This piece joins a foot-operated caster lift to the front wall of a mobile machine base. Datum: the wall's outer face and the floor. Two M8 square-necked bolts cross it, each with a 12.7 mm sleeve. The first, 13 mm forward and 99 mm up, hinges a plate 67 mm wide and pulls down with 1.8 kN. The second, 47 mm forward and 114 mm up, carries a pedal and is pushed up with 2.7 kN. The pedal is 34 mm wide, with a 3.7 mm friction pack on each side that needs a fixed seat. Its back lies 17 mm behind the pivot, and it must stop 5° forward of upright. The wall can be welded from 35 to 69 mm up, but the plate has a heel at each side that reaches down to 64 mm and stops against the wall, so no bead may lie in its way. Below, a 76 mm wheel swivels fully about a point 87 mm forward, with 24 mm of trail. Indoor use; 10,000 a year.

Both bolts need support at each end, and the pedal has to rise between them, so the bracket is an inverted U of 3.42 mm S355, 75 mm wide, with a notch in its roof. The notch ends 31 mm from the wall, just where the pedal's back meets it at 5°, so the roof itself is the stop.

Two guides fold down beside the notch, 41.4 mm apart, as seats for the friction packs. Their 13.6 mm slots are open below, so the pedal, packs and sleeve go in together from underneath.

The cheeks meet the wall over about 31 mm for the weld. Inside them the bead must end 60 mm up, below the plate's heels, or the plate stops too soon and the pedal can't lock. Their lower edge then slopes up to 96 mm at the front, which makes room for the swivelling wheel. Square 8.8 mm holes hold the bolts' necks. Each cheek takes 1.35 kN on an 8 mm bolt, about 50 MPa. A progressive die makes it, and it is powder coated after welding.

CAD program (CadQuery, mm):

```python
"""Caster bracket. An inverted U, x forward from the wall. Two guides, folded down from the roof's notch, seat the washers."""

from math import cos, radians, tan
import cadquery as cq

T = 3.42
BEND_R = T
BEND_OUT = BEND_R + T
EDGE_R = 2
SHELF_Z = 24
WALL_H = 45
RELIEF_R = 3
BRACKET_W = 75
HINGE_AT, HINGE_Z = 13, 99
PIVOT_AT, PIVOT_Z = 47, 114
ROOF_Z, ROOF_FROM, ROOF_TO = PIVOT_Z + 17, 6, 61
CHEEK_FOOT, CHEEK_Z, CHEEK_KNEE = 9, 35, 96
GUIDE_DROP, GUIDE_RELIEF, GUIDE_SLOT = 24.5, 3.5, 13.6  # each guide forks over the lever's sleeve
BOLTS = [(HINGE_AT, HINGE_Z), (PIVOT_AT, PIVOT_Z)]
BOLT_HOLE = 8.8
NECK_R = 0.8
TREAD_Z = 17
NECK_W = 34
LEAN = 5  # parked, forward of upright
BUSH_L = 1.6
SPRING_L = 2.1
GUIDE_GAP = NECK_W + 2 * (SPRING_L + BUSH_L)
NOTCH_AT = PIVOT_AT - TREAD_Z / cos(radians(LEAN)) + (ROOF_Z - T - PIVOT_Z) * tan(radians(LEAN))
CHEEK = [(ROOF_FROM, ROOF_Z - BEND_OUT), (ROOF_FROM, ROOF_Z - 2 * BEND_OUT, 10), (0, SHELF_Z + WALL_H, 10),
         (0, CHEEK_Z, EDGE_R), (CHEEK_FOOT, CHEEK_Z, 4), (ROOF_TO, CHEEK_KNEE, 4), (ROOF_TO, ROOF_Z - BEND_OUT)]
GUIDE_END, GUIDE_R = ROOF_Z - GUIDE_DROP, GUIDE_SLOT / 2
GUIDE = [(NOTCH_AT + GUIDE_RELIEF, ROOF_Z - BEND_OUT), (NOTCH_AT + GUIDE_RELIEF, GUIDE_END, EDGE_R),
         (PIVOT_AT - GUIDE_R, GUIDE_END, EDGE_R), (PIVOT_AT - GUIDE_R, PIVOT_Z + GUIDE_R, 6.5),
         (PIVOT_AT + GUIDE_R, PIVOT_Z + GUIDE_R, 6.5), (PIVOT_AT + GUIDE_R, GUIDE_END, EDGE_R),
         (ROOF_TO, GUIDE_END, EDGE_R), (ROOF_TO, ROOF_Z - BEND_OUT)]


def outline(points):
    """A face through the points, with the corners rounded that have a radius."""
    corners = [p[:2] for p in points]
    face = cq.Sketch().polygon(corners + corners[:1])
    for x, y, r in (p for p in points if len(p) == 3):
        face = face.reset().vertices(cq.selectors.NearestToPointSelector((x, y, 0))).fillet(r)
    return face.reset()


def sheet(points, plane, origin):
    """A flat of sheet metal that stands on the plane."""
    return cq.Workplane(plane, origin=origin).placeSketch(outline(points)).extrude(T)


def bend(centre, start, axis, length):
    """A right-angle bend that runs along the axis from centre, and turns about it from the direction start."""
    mid = cos(radians(45))
    return (
        cq.Workplane(cq.Plane(centre, start, axis))
        .moveTo(BEND_R, 0)
        .lineTo(BEND_OUT, 0)
        .threePointArc((BEND_OUT * mid, BEND_OUT * mid), (0, BEND_OUT))
        .lineTo(0, BEND_R)
        .threePointArc((BEND_R * mid, BEND_R * mid), (BEND_R, 0))
        .close()
        .extrude(length)
    )


half, guide, under = BRACKET_W / 2, GUIDE_GAP / 2, ROOF_Z - BEND_OUT
relief = NOTCH_AT + GUIDE_RELIEF
roof = sheet([(ROOF_FROM, 0), (NOTCH_AT, 0), (NOTCH_AT, guide + BEND_OUT, RELIEF_R), (ROOF_TO, guide + BEND_OUT),
              (ROOF_TO, half - BEND_OUT), (ROOF_FROM, half - BEND_OUT)], "XY", (0, 0, ROOF_Z - T))

# for the square neck of an ISO 8678 M8 bolt
necks = cq.Sketch().push(BOLTS).rect(BOLT_HOLE, BOLT_HOLE).reset().vertices().fillet(NECK_R).reset()
bolt_holes = cq.Workplane("XZ", origin=(0, half, 0)).placeSketch(necks).extrude(T)

bracket = (
    roof
    .union(bend((ROOF_FROM, half - BEND_OUT, under), (0, 1, 0), (1, 0, 0), ROOF_TO - ROOF_FROM))
    .union(sheet(CHEEK, "XZ", (0, half, 0)))
    .union(bend((relief, guide + BEND_OUT, under), (0, 0, 1), (1, 0, 0), ROOF_TO - relief))
    .union(sheet(GUIDE, "XZ", (0, guide + T, 0)))
    .cut(bolt_holes)
    .mirror("XZ", union=True)
)

result = bracket
```
